- Holds a drone's camera cradle between a tilt motor and a bearing, and is itself turned by the roll motor.
- Datum: where roll and tilt axes cross; x right, y forward.
- Roll motor: its front face lies at y = −94 mm, with its axis along y.
- Tilt motor: stands inside the yoke, its base at x = −96 mm, with its axis along x.
- Both motors: four M3 threads on a 24 mm circle, on the diagonals, and a 10 mm hollow shaft.
- Bearing 686 (6 × 13 × 5 mm): on the tilt axis, from x = 98 to 103 mm, put in from outside.
- Keep clear behind the tilt axis: 75 mm radius, from x = −72 to 88 mm.
- Load: 32 N downwards at the datum.
- Needs: little weight, since it adds to the moving mass. 40 a year.

Only a U reaches both sides of the camera from behind. Its inner faces stand at 96 mm on each side and 80 mm behind, 5 mm clear of the turning cradle. The corners have a 24 mm radius at the centre line, which still clears the cradle's wall.

Each side carries 16 N at 87 mm from the back's centre line: 1.4 N·m. Two upright skins, 25 mm high and 2 mm thick, see about 3 MPa there. The back is twisted as well, so I spend the metal on depth: 14 mm overall, with ribs between eight windows. Solid pads remain at the two motors and the bearing.

The bearing's seat is bored 13.03 mm from outside, for retaining compound. It stops at a 2 mm lip with an 11 mm hole, which fixes the bearing's place and clears its inner ring.

The outline is milled from 6061 plate. The seat is then cut with the yoke on edge, and a jig drills and reams the motor pads.

The part in CadQuery (millimetres):

```python
"""Roll yoke."""

from math import cos, pi, radians, sin
import cadquery as cq

M3_CLEAR = 3.4
LEAD_IN = 0.5
DRIVE_BORE = 10
DRIVE_PCD = 24
YOKE_W, YOKE_DEPTH, YOKE_SKIN, YOKE_PAD = 25, 14, 2, 16
YOKE_X, YOKE_Y, YOKE_BEND = 96, -80, 24
IDLER_SEAT = 13.03


def polar(radius, angle):
    return radius * cos(radians(angle)), radius * sin(radians(angle))


def ring_of(radius, count, start):
    return [polar(radius, start + 360 * k / count) for k in range(count)]


DRIVE_SCREWS = ring_of(DRIVE_PCD / 2, 4, 45)

mid, over = YOKE_DEPTH / 2, YOKE_PAD - 2
side, back = YOKE_X + mid, YOKE_Y - mid
bend_x, bend_y = side - YOKE_BEND, back + YOKE_BEND
bend_start = over - bend_y
bend_end = bend_start + YOKE_BEND * pi / 2


def along(distance, out=0, ahead=0):
    """A point by its distance along the right half of the centre line, moved outward and ahead."""
    turn = min(max((distance - bend_start) / YOKE_BEND, 0), pi / 2)
    ahead += min(distance - bend_start, 0) + max(distance - bend_end, 0)
    radius = YOKE_BEND + out
    return (
        bend_x + radius * cos(turn) - ahead * sin(turn),
        bend_y - radius * sin(turn) - ahead * cos(turn),
    )


def follow(sketch, stops, out):
    """Draw one long side of a window, straight or round the bend."""
    for a, b in zip(stops, stops[1:]):
        halfway = (a + b) / 2
        if bend_start < halfway < bend_end:
            sketch = sketch.threePointArc(along(halfway, out), along(b, out))
        else:
            sketch = sketch.lineTo(*along(b, out))
    return sketch


def window(start, end):
    """A round-ended window between the skins (from, to along the line)."""
    half = YOKE_DEPTH / 2 - YOKE_SKIN
    stops = [start] + [s for s in (bend_start, bend_end) if start < s < end] + [end]
    sketch = cq.Workplane("XY").moveTo(*along(start, half))
    sketch = follow(sketch, stops, half)
    sketch = sketch.threePointArc(along(end, 0, half), along(end, -half))
    sketch = follow(sketch, stops[::-1], -half)
    sketch = sketch.threePointArc(along(start, 0, -half), along(start, half)).close()
    return sketch.extrude(YOKE_W, both=True)


# A gimbal arm in outline: two skins along a centre line, tied by ribs between windows
outer, inner = YOKE_BEND + mid, YOKE_BEND - mid
yoke = (
    cq.Workplane("XY")
    .moveTo(side + mid, over)
    .vLineTo(bend_y)
    .tangentArcPoint((-outer, -outer))
    .hLineTo(-bend_x)
    .tangentArcPoint((-outer, outer))
    .vLineTo(over)
    .tangentArcPoint((YOKE_DEPTH, 0))
    .vLineTo(bend_y)
    .tangentArcPoint((inner, -inner))
    .hLineTo(bend_x)
    .tangentArcPoint((inner, inner))
    .vLineTo(over)
    .tangentArcPoint((YOKE_DEPTH, 0))
    .close()
    .extrude(YOKE_W / 2, both=True)
)

right = [(34 + 38 * k, 59 + 38 * k) for k in range(4)]
for start, end in right:
    opening = window(start, end)
    yoke = yoke.cut(opening).cut(opening.mirror("YZ"))

for face in (
    cq.Workplane("XZ", origin=(0, back - mid, 0)),
    cq.Workplane("YZ", origin=(-side + mid, 0, 0)),
):
    yoke = (
        yoke.copyWorkplane(face)
        .pushPoints([(0, 0)])
        .hole(DRIVE_BORE, YOKE_DEPTH)
        .pushPoints(DRIVE_SCREWS)
        .hole(M3_CLEAR, YOKE_DEPTH)
    )

yoke = (
    yoke.copyWorkplane(cq.Workplane("YZ", origin=(side + mid, 0, 0)))
    .pushPoints([(0, 0)])
    .cboreHole(11, IDLER_SEAT, YOKE_DEPTH - 2, YOKE_DEPTH)
    .pushPoints([(0, 0)])
    .cskHole(IDLER_SEAT, IDLER_SEAT + 2 * LEAD_IN, 90, 1)
)

result = yoke
```
